All leads of an overhead robot enter through one removable plate on its top deck. Datum: the middle of the deck's window, x across, y along.

- Window 104 × 238 mm, its corners rounded to 10 mm, with a foam seal in a rebate reaching 7 mm beyond it. M5 threads at x ±66, y -126, 0 and 126.
- Room on the deck: 160 × 320 mm.
- Two bulkhead sockets on top: cut-out 66 × 36, four M4 screws on 83 × 32 that reach 6 mm below the socket's flange. Each is 57 wide along y over its locking levers, which are worked by hand.
- One cell holder with an M20 thread, changed from above; its nut is 30 across flats.
- Below hang a 96 × 60 circuit board (M3 holes on 86 × 50) and a tie rail (two M3 holes 88 apart), the rail between the sockets. Everything below must pass the window.
- IP54. 150 a year.

This is a flat piece full of holes, so it is laser cut from 5052 sheet; the M4 threads and the seats of the press-in stand-offs are finished in a jig.

Thickness is 6 mm. The sockets' M4 screws then have 6 mm of thread without nuts inside, and the plate stays flat over its seal. At 146 × 280 it covers the rebate and takes in the six screws.

Places follow along y. The sockets sit at -92 and -20: 72 apart, less 57 over the levers, leaves 15 mm between them. The rail's stand-offs are midway, at -56. The cell holder is at 33 and the board at 86. The board then ends at 116, 3 mm inside the window, and clears the holder's nut by over 5 mm. Its square corners pass the window's round ones by 0.8 mm.

The stand-offs are pressed into 4.2 mm holes, so board and rail are screwed on from below before the plate goes in. The stand-offs' bores and the M4 threads run right through the plate, so their screws are set with thread locker, which keeps water out.

The part in OpenSCAD (millimetres):

```openscad
// Connector plate. Carries the two sockets, the cell's holder, the board and the cable rail

$fn = 96;
eps = 0.01;

clear_5 = 5.5;
panel_w = 146;
panel_l = 280;
panel_t = 6;
panel_holes = [for (x = [-66, 66], y = [-126, 0, 126]) [x, y]];
// size 10B bulkhead housings, 57 wide over their levers
socket_y = [-92, -20];
socket_cut = [66, 36];
socket_holes = [83, 32];
// cell holder
holder_at = [0, 33];
holder_d = 20;
rail_screw_x = 44;
board_at = [0, 86];
board_holes = [86, 50];
standoff_d = 4.2;

function grid(size) = [for (x = [-1, 1], y = [-1, 1]) [x * size[0] / 2, y * size[1] / 2]];

socket_screws = [for (at = socket_y, p = grid(socket_holes)) p + [0, at]];
rail_y = (socket_y[0] + socket_y[1]) / 2;
rail_holes = [[rail_screw_x, 0], [-rail_screw_x, 0]];
standoffs = concat(
    [for (p = grid(board_holes)) p + board_at],
    [for (p = rail_holes) p + [0, rail_y]]
);

module rounded_rectangle(size, r) {
    offset(r = r)
        square([size[0] - 2 * r, size[1] - 2 * r], center = true);
}

module holes(places, diameter) {
    for (p = places)
        translate([p[0], p[1], -eps])
            cylinder(d = diameter, h = panel_t + 2 * eps);
}

difference() {
    linear_extrude(height = panel_t)
        rounded_rectangle([panel_w, panel_l], 6);

    for (y = socket_y)
        translate([0, y, -eps])
            linear_extrude(height = panel_t + 2 * eps)
                rounded_rectangle(socket_cut, 2);

    holes(panel_holes, clear_5);
    holes(socket_screws, 4);
    holes(standoffs, standoff_d);
    holes([holder_at], holder_d + 0.4);
}
```
